- One of a pair that curls a soft finger. Its root is turned up to 90°, anticlockwise seen from above, while a pad keeps its tip from turning.
- That must curl the tip inward by about 70°, in one plane, with 0.21 N m.
- Datum: centre of the root's end face; x outward, z up.
- Root: a 22.4 mm spigot reaches 19 mm in, with an M3 thread 15 mm down on the inner side for a countersunk screw.
- Tip: the pad's face is centred at x 13.1, z −97.7, tilted 12° so that the tube runs outward. Its 22.4 mm spigot is 19 mm high, with an M3 nut 14.5 mm up on the outer side. The pad's panel rises 33 mm on the inner side, its back 14 mm from the spigot's axis; from 21 mm up it is hollowed round that axis, to a radius of 16.5 mm at the top.
- The partner's axis is 30 mm away.
- Four a year, plus spares; replaced when worn.

A twist has to become a curl inside one piece. The wall is slit into six left-handed bands that climb at 27°, joined by links at 20°. Twisting lengthens this lattice, and an uncut spine, about 0.8 mm wide at its narrowest between the slit ends, keeps one side short. The spine starts on the pad's side and winds 130° round toward the root, to keep the curl in one plane.

The tube is 25.6 mm across, 4.4 mm clear of a like partner and 1.2 mm clear of the pad's panel, with a 1.5 mm wall. At full curl, if it bends evenly, its wall leans 2.5 mm toward the panel's top, where the hollow leaves 3.7 mm. Plain ends of 21 and 20 mm fit over the spigots and leave 58 mm of lattice. The bow of 12° is printed into the lattice's first 30 mm, so the tip meets the tilted pad without strain.

Each slit is a 0.6 mm hairline with round ends, which opens to short wedges. Flexible polyurethane resin (FPU 50) is printed upright and washed until every slit is open. I expect the worst slit ends to reach 6.5% strain, close to the 7% yield; life needs testing.

CAD program (FreeCAD, mm):

```python
"""Left-handed tube."""

import math

import FreeCAD as App
import Part
from FreeCAD import Vector

SUNK_HEAD = {3: (6.72, 1.86, 2), 4: (8.96, 2.48, 2.5)}  # ISO 10642
CLEAR = {2: 2.4, 2.5: 2.9, 3: 3.4, 4: 4.5, 6: 6.6}  # clearance holes
TUBE_D, TUBE_WALL = 25.6, 1.5
ROOT_L, LATTICE_L, TIP_L, LATTICE_MARGIN = 21, 58, 20, 2  # the lattice between its plain ends
BOW, BOW_L = 12, 30  # degrees by which the tube is printed bowed outward, over so much of its lattice
BOW_R = BOW_L / math.radians(BOW)
ROOT_SCREW, TIP_SCREW = 15, 14.5  # from the tube's ends
ROOT_HEAD_R = 13.1  # top of the countersunk root screw
CELLS_ROUND, BAND_SLOPE, LINK_SLOPE = 6, 27, 20  # helical bands, and the links between them
SLIT_W, WEDGE_W, SLIT_EYE = 0.6, 1.5, 0.03  # along the tube: each slit is a hairline with round ends, and opens to a wedge on either side of its middle
SLIT_STEP, SLIT_HALF, WEDGE_AT, NECK_AT, SPINE_SPAN, SHORTEST_SLIT = 40, 60, 28, 22, 10, 12  # degrees round the tube
SPINE_FOOT, SPINE_LEAN = 150, 130  # the spine starts on the pad's side and winds so far round toward the root
Y, Z = Vector(0, 1, 0), Vector(0, 0, 1)


def radial(angle, r, z):
    """A place at radius r whose own z points outward."""
    return App.Placement(Vector(), App.Rotation(Z, angle)) * App.Placement(Vector(r, 0, z), App.Rotation(Y, 90))


def along_tube(s):
    """The tube's section so far from its root: straight, then bowed outward, then straight again."""
    bowed = min(max(s - ROOT_L, 0), BOW_L)
    bend = App.Placement(Vector(BOW_R, 0, -ROOT_L), App.Rotation(Y, -BOW * bowed / BOW_L))
    return bend * App.Placement(Vector(-BOW_R, 0, ROOT_L + bowed - s), App.Rotation())


TIP = along_tube(ROOT_L + LATTICE_L + TIP_L)


def climb(slope):
    """The rise of a helix on the tube, for each degree round it."""
    return math.radians(TUBE_D / 2) * math.tan(math.radians(slope))


def slit(stations):
    """A loft through radial sections of the wall, each given as degrees round and the heights of its two edges in the lattice; both ends are round."""
    places = [along_tube(ROOT_L + LATTICE_L - (low + high) / 2) * radial(angle, TUBE_D / 2 - TUBE_WALL / 2, 0) for angle, low, high in stations]
    widths = [high - low for _, low, high in stations]
    sections = []
    for place, width in zip(places, widths):
        x, z = width / 2, 1.2 * TUBE_WALL
        corners = [Vector(-x, 0, -z), Vector(x, 0, -z), Vector(x, 0, z), Vector(-x, 0, z), Vector(-x, 0, -z)]
        sections.append(Part.makePolygon([place.multVec(p) for p in corners]))
    cutter = Part.makeLoft(sections, True, True)
    for end, turn in ((0, 90), (-1, -90)):
        place = places[end] * App.Placement(Vector(), App.Rotation(Z, turn))
        eye = Part.makeCylinder(widths[end] / 2 + SLIT_EYE, 2 * TUBE_WALL, Vector(0, 0, -TUBE_WALL))
        cutter = cutter.fuse(eye.transformed(place.toMatrix()))
    return cutter


def slits():
    """Rows of slits between six right-handed bands; they stop at the plain ends and at the spine."""
    rise, tilt, lean, cutters = climb(BAND_SLOPE), climb(LINK_SLOPE), SPINE_LEAN / LATTICE_L, []
    corners = (-SLIT_HALF, -WEDGE_AT, -NECK_AT, NECK_AT, WEDGE_AT, SLIT_HALF)
    wedge = lambda a: (WEDGE_W - SLIT_W) * max(min((a - NECK_AT) / (WEDGE_AT - NECK_AT), (SLIT_HALF - a) / (SLIT_HALF - WEDGE_AT)), 0)
    for band in range(CELLS_ROUND):
        for row in range(round(LATTICE_L / (rise * SLIT_STEP)) + 1):
            height, middle = row * SLIT_STEP * rise, band * 360 / CELLS_ROUND + row * SLIT_STEP
            foot, head = max(-SLIT_HALF, -height / tilt), min(SLIT_HALF, (LATTICE_L - height) / tilt)
            spine = ((SPINE_FOOT - middle + lean * height + 180) % 360 - 180) / (1 - lean * tilt)
            for first, last in ((foot, min(head, spine - SPINE_SPAN / 2)), (max(foot, spine + SPINE_SPAN / 2), head)):
                if last - first > SHORTEST_SLIT:
                    angles = [first, *[a for a in corners if first + 4 < a < last - 4], last]
                    cutters.append(slit([(middle + a, height + tilt * a - SLIT_W / 2 - wedge(a), height + tilt * a + SLIT_W / 2 + wedge(-a)) for a in angles]))
    return cutters


def make_right_handed_tube():
    """The origin lies in the middle of the root end; the tube hangs down."""
    sections = [along_tube(ROOT_L - LATTICE_MARGIN + k * (LATTICE_L + 2 * LATTICE_MARGIN) / 8) for k in range(9)]
    outer, inner = [
        Part.makeLoft([Part.Wire(Part.makeCircle(r)).transformed(section.toMatrix()) for section in sections], True, False, False, 8)
        for r in (TUBE_D / 2, TUBE_D / 2 - TUBE_WALL)
    ]
    tube = outer.cut(inner)
    for end, length, base in (
        (App.Placement(), ROOT_L - LATTICE_MARGIN, LATTICE_MARGIN - ROOT_L),
        (TIP, TIP_L - LATTICE_MARGIN, 0),
    ):
        plain = Part.makeCylinder(TUBE_D / 2, length, Vector(0, 0, base))
        bore = Part.makeCylinder(TUBE_D / 2 - TUBE_WALL, length, Vector(0, 0, base))
        tube = tube.fuse(plain.transformed(end.toMatrix())).cut(bore.transformed(end.toMatrix()))
    for end, z in ((App.Placement(), -ROOT_SCREW), (TIP, TIP_SCREW)):
        for a in (0, 90):
            hole = Part.makeCylinder(CLEAR[3] / 2, 2 * TUBE_D, Vector(0, 0, -TUBE_D))
            tube = tube.cut(hole.transformed((end * radial(a, 0, z)).toMatrix()))
    head_r = SUNK_HEAD[3][0] / 2
    sink = Part.makeCone(head_r, 0, head_r, Vector(0, 0, 0), Vector(0, 0, -1))
    tube = tube.cut(sink.transformed(radial(180, ROOT_HEAD_R, -ROOT_SCREW).toMatrix()))
    return tube.cut(slits())


result = make_right_handed_tube().mirror(Vector(0, 0, 0), Y)
Part.show(result)
```
